Cover the middle opening in the front of a feeding arm's hollow link, and hold the cables inside it. Datum: the link's root axis is x = 0, its centre line y = 0; z = 0 is the link's front face, and z runs inward.

The opening has corners at (28.3, -24.2), (115.4, -24.2), (71.1, 24.2), (67.9, 24.2) and (28.3, -19.0). Neighbouring covers need 4 mm between visible edges, and the bars between the openings are 5.7 mm wide, so lap the rim by no more than 0.85 mm.

The link is 22.4 mm deep. A back cover faces this one. At (69.5, -4.5) it passes a 2.5 mm thread-forming screw, whose last 9 mm stand beyond the boss that ends at z 20.4.

A 3.5 mm braided cable runs at y 4.8 and three 1.4 mm wires at y 9.6, both at mid-depth. The back cover brings half of each clamp, centred at x 69.5; its halves end at z 12.8 for the braid and z 11.8 for the wires. They must not creep as the joints move. Food gets wiped off the outside. Two per arm, 40 a year.

The cover has to close, locate itself and grip, with a single screw. I print it in PLA, outer face down, so the visible side takes the bed's smooth finish and everything else rises from it unsupported.

The plate is 1.4 mm thick and laps the opening by 0.8 mm. A rib 1 mm wide and 2 high runs round inside the opening with 0.2 mm play, so the screw only has to pull.

For the screw, a 6 mm post rises 20.4 mm to the back cover's boss. Its 2 mm pilot hole is 10 mm deep, 1 mm more than the screw needs. The front stays free of screw heads, which would catch food.

Two blocks, 4 x 5 mm, form half of each clamp. With the back cover's halves they leave 3.2 mm for the 3.5 mm braid and 1.2 mm for the 1.4 mm wires, so closing the covers squeezes both by 0.2 to 0.3 mm.

The part in CadQuery (millimetres):

```python
"""Middle panel front."""

import math
import cadquery as cq

PILOT_25 = 2
SUNK_SCREW = (2.5, 12)  # countersunk thread-forming screws of panels and hub
LINK_W, LINK_H = 59, 22.4
TRUSS_APEX, TRUSS_SPREAD, TRUSS_ANGLE = 69.5, 4.7, 47.5  # the two diagonals
PANEL_INSET, PANEL_GAP, PANEL_START, PANEL_T, PANEL_R = 4.5, 4.1, 27.5, 1.4, 1
PANEL_LAP, PANEL_PLAY, RIB_W, RIB_H = 0.8, 0.2, 1, 2
PANEL_POSTS = {"middle": (TRUSS_APEX, -4.5)}  # one screw from the back holds each pair
PANEL_POST = 6
BRAID_Y, TRUNK_Y, CLAMP_L, CLAMP_W, CLAMP_GAPS = 4.8, 9.6, 4, 5, (3.2, 1.2)  # jaws that grip the camera's cable and the servos' wires

PANEL_Y = LINK_W / 2 - PANEL_INSET


def diagonal(which, y, off):
    """The x of the first (-1) or second (1) diagonal at y, off to the side of its middle line."""
    angle = math.radians(TRUSS_ANGLE)
    return TRUSS_APEX + which * (TRUSS_SPREAD + (PANEL_Y - y) / math.tan(angle)) + off / math.sin(angle)


def bay_outline(less=0.0):
    """The outline of the "middle" panel, smaller by less all round."""
    y, off, start = PANEL_Y - less, PANEL_GAP / 2 + less, PANEL_START + less
    meets = y - (diagonal(-1, y, off) - start) * math.tan(math.radians(TRUSS_ANGLE))
    return cq.Workplane("XY").polyline([
        (start, -y),
        (diagonal(1, -y, -off), -y),
        (diagonal(1, y, -off), y),
        (diagonal(-1, y, off), y),
        (start, meets),
    ]).close()


cover = bay_outline().extrude(-PANEL_T).edges("|Z").fillet(PANEL_R)

rib = (
    bay_outline(PANEL_LAP + PANEL_PLAY)
    .extrude(RIB_H)
    .faces(">Z").edges().chamfer(0.3)
    .cut(bay_outline(PANEL_LAP + PANEL_PLAY + RIB_W).extrude(RIB_H))
)
cover = cover.union(rib)

for y, gap in zip((BRAID_Y, TRUNK_Y), CLAMP_GAPS):
    clamp = cq.Workplane("XY", origin=(TRUSS_APEX, y, 0)).box(
        CLAMP_L, CLAMP_W, (LINK_H - gap) / 2, centered=(True, True, False)
    )
    cover = cover.union(clamp)

post = (
    cq.Workplane("XY", origin=(*PANEL_POSTS["middle"], 0))
    .circle(PANEL_POST / 2)
    .extrude(LINK_H - RIB_H)
    .faces(">Z").workplane()
    .hole(PILOT_25, SUNK_SCREW[1] - RIB_H)
)

result = cover.union(post)
```
